- Holds a wheel's gearmotor in the side wall of a robotic mower, carries the wheel's bearing and keeps water out.
- Datum: the wall's outer face, on the shaft's axis; outward is positive.
- Wall: 41 mm port; four 3.9 mm screws at ±27 mm along and ±15 mm up.
- Gearbox: 37 mm across, its face at 0, four M3 threads on a 31 mm circle at 45°; a nylon washer, 7 mm across and 0.5 mm thick, seals under each screw's head. An 18.8 mm nose stands out 2 mm, against the bearing's outer ring.
- Shaft: 10 mm. Bearing 6800 (10 × 19 × 5) from 2 to 7 mm; lip seal 10 × 18 × 4 from 8.5 mm.
- Wheel: its hub begins at 16 mm; a ring of 35.8 mm bore round it begins at 10 mm.
- Loads: 72 N in a bump, 26.5 mm out; 4 N m of motor torque.
- Rain and wet grass. 120,000 a year.

One moulding can do all three jobs if its bearing seat is true. I use nylon with 30 % glass. A bump puts 72 N on the wheel, 22 mm outside the bearing; even if the bearing sees twice that, 144 N over 19 × 5 mm is only 1.5 MPa. The motor's 4 N m puts about 32 N on each wall screw, at 31 mm radius.

The seat is moulded small and then bored to 18.94 mm, so the bearing presses in by 0.06 mm. A 1.5 mm shoulder parts it from the seal's seat, and both share one 23.4 mm boss, which fits inside the wheel's ring.

The plate is 66 × 52 × 4 mm. A 3 mm spigot centres it in the port and fits round the gearbox. A groove 1.5 mm deep in the back face squeezes a 2 mm O-ring by a quarter against the wall. The gearbox screws pass through inside that ring, so their nylon washers must keep the water out there. Everything opens along the shaft's axis, so the mould needs no slides.

The part in build123d (millimetres):

```python
"""Motor flange."""

import math
from build123d import *

DRAFT = 1  # degrees
CLEAR = 4.3
PORT_BORE = 41
PORT_SCREW = (27, 15)
GEARBOX_D = 37
GEARBOX_PCD = 31
FLANGE_T = 4


def slope(depth, angle=DRAFT):
    return abs(depth) * math.tan(math.radians(angle))


def polar(r, angle, x=0, y=0):
    return x + r * math.cos(math.radians(angle)), y + r * math.sin(math.radians(angle))


def rectangle(length, width, r, x=0, y=0):
    return [(x + a * length / 2, y + b * width / 2, r) for a, b in ((1, 1), (-1, 1), (-1, -1), (1, -1))]


def outline(corners, grow=0.0, z=0.0):
    """A polygon through corners (x, y, radius), counter-clockwise, with rounded corners, grown outward."""
    points, arcs = [Vector(c[0], c[1], z) for c in corners], []
    for k, p in enumerate(points):
        a, b = (p - points[k - 1]).normalized(), (points[(k + 1) % len(points)] - p).normalized()
        turn, out = math.atan2(a.cross(b).Z, a.dot(b)), Vector(a.Y + b.Y, -a.X - b.X)
        p += out * (grow / (1 + a.dot(b)))
        r = max(corners[k][2] + math.copysign(1, turn) * grow, 0.3) if corners[k][2] else 0
        reach = r * math.tan(abs(turn) / 2)
        arcs.append((p - a * reach, p - out.normalized() * math.copysign(r / math.cos(turn / 2) - r, turn), p + b * reach))
    edges = []
    for arc, following in zip(arcs, arcs[1:] + arcs[:1]):
        if (arc[0] - arc[2]).length > 1e-6:
            edges.append(Edge.make_three_point_arc(*arc))
        edges.append(Edge.make_line(arc[2], following[0]))
    return Wire(edges)


def stack(corners, *levels):
    """A drafted solid: the outline at each (height, growth)."""
    return Solid.make_loft([outline(corners, grow, z) for z, grow in levels], ruled=True)


def turned(*profile):
    """A solid of revolution about z, from (radius, height) points."""
    return Solid.revolve(Face(Wire.make_polygon([(r, 0, z) for r, z in profile])), 360, Axis.Z)


def pegs(places, d, root, tip, angle=0.6):
    """Bosses, or the pins that form holes: d across at the tip, and drafted wider toward the root."""
    peg = turned((0, root), (d / 2 + slope(tip - root, angle), root), (d / 2, tip), (0, tip))
    return [Pos(p[0], p[1]) * peg for p in places]


PORT_SCREWS = [(a * PORT_SCREW[0], b * PORT_SCREW[1]) for a in (1, -1) for b in (1, -1)]
BEARING_Z, BEARING_W, BEARING_D, SEAL_Z, SEAL_D, SEAL_W = 2, 5, 19, 8.5, 18, 4  # from the port's face
BEARING_SEAT_D, SEAL_SEAT_D = BEARING_D - 0.06, SEAL_D - 0.2
GEARBOX_SCREWS = [polar(GEARBOX_PCD / 2, 45 + 90 * k) for k in range(4)]
seat = BEARING_SEAT_D

with BuildPart() as flange:
    add(stack(rectangle(2 * PORT_SCREW[0] + 12, 52, 9), (0, 0), (FLANGE_T, -0.07)))
    add(pegs([(0, 0)], 23.4, FLANGE_T - 1, SEAL_Z + SEAL_W + 1))
    add(turned((GEARBOX_D / 2 + 0.15, 0), (PORT_BORE / 2 - 0.2, 0), (PORT_BORE / 2 - 0.25, -2.4), (PORT_BORE / 2 - 0.7, -3), (GEARBOX_D / 2 + 0.25, -3)))  # spigot in the port
    add(turned((20.8, -0.01), (23.6, -0.01), (23.55, 1.5), (20.85, 1.5)), mode=Mode.SUBTRACT)  # groove for O-ring 42 x 2
    bore = [(BEARING_D / 2 + 0.4, -0.01), (seat / 2, BEARING_D / 2 + 0.4 - seat / 2), (seat / 2, BEARING_Z + BEARING_W), (7.8, BEARING_Z + BEARING_W), (7.8, SEAL_Z),  # bearing 6800
            (SEAL_SEAT_D / 2, SEAL_Z), (SEAL_SEAT_D / 2, SEAL_Z + SEAL_W + 0.4), (SEAL_D / 2 + 0.4, SEAL_Z + SEAL_W + 1.01)]  # lip seal 10 x 18 x 4
    add(turned((0, -0.01), *bore, (0, bore[-1][1])), mode=Mode.SUBTRACT)
    with Locations(*((x, y, FLANGE_T) for x, y in PORT_SCREWS)):
        Hole(CLEAR / 2)
    with Locations(*((x, y, FLANGE_T) for x, y in GEARBOX_SCREWS)):
        Hole(1.7)

result = flange.part
```
